This part carries one driven wheel of a 5 t cart under its welded frame; 200 a year, half of them for the opposite hand. Take the point above the wheel's middle as datum. Two cross beams pass overhead, their webs 240 mm ahead and 280 mm behind, with flanges 60 mm wide running away from the wheel. The wheel's top is 38 mm below them. Two bearing housings, with feet 64 × 310 mm, stand 95 mm to either side. Each takes four M16 bolts at ±96 and ±134 mm along the cart and two 10 mm dowels at ±40 mm. A lug 20 mm thick and 80 mm wide hangs 331 mm inboard and 200 mm behind, and pulls with 6.1 kN. The wheel pushes up with 20.8 kN.

One plate ties both housings and the torque lug together, so they keep their places to each other under load. It is S355, 25 mm thick, which gives the M16 bolts a full thread and still leaves 13 mm over the wheel.

The plate measures 485 × 580 mm. It laps 30 mm under each cross beam, so the wheel presses it against the beams and the welds do not carry that load alone. Inboard it runs to 350 mm to take the lug; outboard it ends 8 mm past the housing's foot.

Its outline is plasma-cut. The dowel holes are drilled, because plasma cuts no true 10 mm hole through 25 mm of steel. The eight bolt holes are drilled and tapped after welding, in a jig located by the dowel holes. Those are 10.2 mm, with a 2 mm lead-in on both faces, because the same plate is turned over for the other side.

The part in CadQuery (millimetres):

```python
"""Drive pad. The origin lies over the wheel's middle; it is turned over for the right side."""

import cadquery as cq

POCKET_Y = 930
CROSS_W = 60
DRIVE_BAY_Y = (POCKET_Y + CROSS_W / 2, 1480)  # the backs of the two cross beams at the driven axle, from the cart's middle
AXLE_Y = 1200
TRACK = 1500
PAD_T, PAD_X, PAD_LAP, DOWEL_HOLE, DOWEL_LEAD = 25, (400, 885), 30, 10.2, 2
HOUSING_AT = 95
HOUSING_BOLTS = (-134, -96, 96, 134)
HOUSING_DOWELS = (-40, 40)


def drive_pad_holes(along):
    return [(x, y) for x in (-HOUSING_AT, HOUSING_AT) for y in along]


x0, x1 = (x - TRACK / 2 for x in PAD_X)
y0, y1 = DRIVE_BAY_Y[0] - PAD_LAP - AXLE_Y, DRIVE_BAY_Y[1] + PAD_LAP - AXLE_Y
pad = (
    cq.Workplane("XY")
    .moveTo((x0 + x1) / 2, (y0 + y1) / 2)
    .rect(x1 - x0, y1 - y0)
    .extrude(PAD_T)
    .edges("|Z")
    .fillet(15)
)
pad = pad.pushPoints(drive_pad_holes(HOUSING_BOLTS)).circle(16 / 2).cutBlind(PAD_T)
pad = pad.pushPoints(drive_pad_holes(HOUSING_DOWELS)).circle(DOWEL_HOLE / 2).cutBlind(PAD_T)
pad = pad.edges(cq.selectors.RadiusNthSelector(0)).chamfer(DOWEL_LEAD)

result = pad
```
